- Holds the fixed end of a wire loom inside an electrical box, where the loom leaves for the hinged door. Five 16 mm2 mains wires flex each time the door opens.
- Datum: the box's side wall, and a vertical seat plane square to it that faces the door.
- The loom runs vertically, 40.8 from the wall and 11.3 in front of the seat plane.
- It sits in a bought P-clip with a band 12 wide, whose 4.2 tapping screw lies 19 from the loom's axis, toward the wall.
- The loom's wires meet 35 behind the seat plane and 47.5 above the clip's middle. From there the loom comes forward and down into the clip, and leaves it downward for the door.
- On the wall stand two M5 studs, 15 in front of the seat plane and 32 apart vertically, with the clip midway between them.
- The box's front rim is 29 in front of the seat plane.
- Pull from the loom: about 20 N, an estimate still to be tested.
- Dry indoor air; 200 a year.

An angle does this job: a foot on the wall's two studs, and an upright that gives the clip a flat seat. I cut it from 2 mm galvanised sheet and fold it once. Inside a dry box the zinc is protection enough.

The upright stands 44.8 mm off the wall, 4 mm past the loom's axis, so the band is backed over its middle. The 3.2 mm pilot hole lies 21.8 mm from the wall, and 2 mm of sheet gives the tapping screw more than one full turn of thread.

The foot reaches 23 mm forward and stays 6 mm behind the box's rim, out of the door's way. The bracket is 48 mm wide, which takes both studs, 32 mm apart, with 8 mm of sheet beyond each.

A 20 N pull at the loom bends the upright at its root with 20 x 39 = 780 N mm. Over 48 x 2² / 6 = 32 mm3 that is 24 N/mm2, so it needs no rib.

Left bare, the upright's top edge could cut into the mains wires. It stands 24 mm above the clip's middle, but a straight line from where the wires meet to the clip crosses the seat plane only 12 mm above it, so the loom bears on the edge. I therefore put a bought PVC edging strip for 2 mm sheet, 40 mm long and with walls no thicker than 2 mm, on the top edge, and another on the bottom edge, where the loom flexes. Both are glued on before the bracket goes into the box, so that the loom doesn't work them off. The model shows the sheet alone.

The model, in FreeCAD:

```python
"""Loom bracket. Its foot lies on the box's side at z = 0, and the clip of the door's mains loom on its face x = 0."""

import math
import FreeCAD as App
import Part
from FreeCAD import Vector

CLEAR = {3: 3.4, 4: 4.5, 5: 5.5, 6: 6.6, 8: 9}  # clearance holes, ISO 273 medium
PILOT = 3.2  # for tapping screws 4.2
SKIN_T = 1.2
BOX_X = -10
BOX_W = 504
BOX_SIDE_X = BOX_X + BOX_W / 2
LOOM_CLIP_REACH = 19
LOOM_SEAT_Y, LOOM_BRACKET_W, LOOM_BRACKET_T, LOOM_STUDS = -314, 48, 2, [(15, -16), (15, 16)]
BOX_CLIP_AT = (200, LOOM_SEAT_Y, 1355)
LEFT = Vector(-1, 0, 0)


def holes(d, spots):
    """Through holes along z."""
    return [Part.makeCylinder(d / 2, LOOM_BRACKET_T + 2, Vector(x, y, -1)) for x, y in spots]


def fold(height, length, t, width):
    """A folded strip whose section lies in the plane XZ, with an inside radius of one thickness."""
    y = -width / 2
    centre = Vector(t, y, 2 * t)
    diagonal = Vector(-math.sqrt(0.5), 0, -math.sqrt(0.5))
    outer = [Vector(-t, y, height), Vector(-t, y, 2 * t), Vector(t, y, 0), Vector(length, y, 0)]
    inner = [Vector(length, y, t), Vector(t, y, t), Vector(0, y, 2 * t), Vector(0, y, height)]
    section = [
        Part.LineSegment(outer[0], outer[1]),
        Part.Arc(outer[1], centre + diagonal * (2 * t), outer[2]),
        Part.LineSegment(outer[2], outer[3]),
        Part.LineSegment(outer[3], inner[0]),
        Part.LineSegment(inner[0], inner[1]),
        Part.Arc(inner[1], centre + diagonal * t, inner[2]),
        Part.LineSegment(inner[2], inner[3]),
        Part.LineSegment(inner[3], outer[0]),
    ]
    return Part.Face(Part.Wire([s.toShape() for s in section])).extrude(Vector(0, width, 0))


reach = BOX_SIDE_X - SKIN_T - BOX_CLIP_AT[0]
bracket = fold(reach + 4, LOOM_STUDS[0][0] + 8, LOOM_BRACKET_T, LOOM_BRACKET_W)  # bought edging strips are glued on the upright's edges at y = 24 and -24
bracket = bracket.cut(holes(CLEAR[5], LOOM_STUDS))
bracket = bracket.cut(Part.makeCylinder(PILOT / 2, LOOM_BRACKET_T + 2, Vector(1, 0, reach - LOOM_CLIP_REACH), LEFT))

result = bracket
Part.show(result)
```
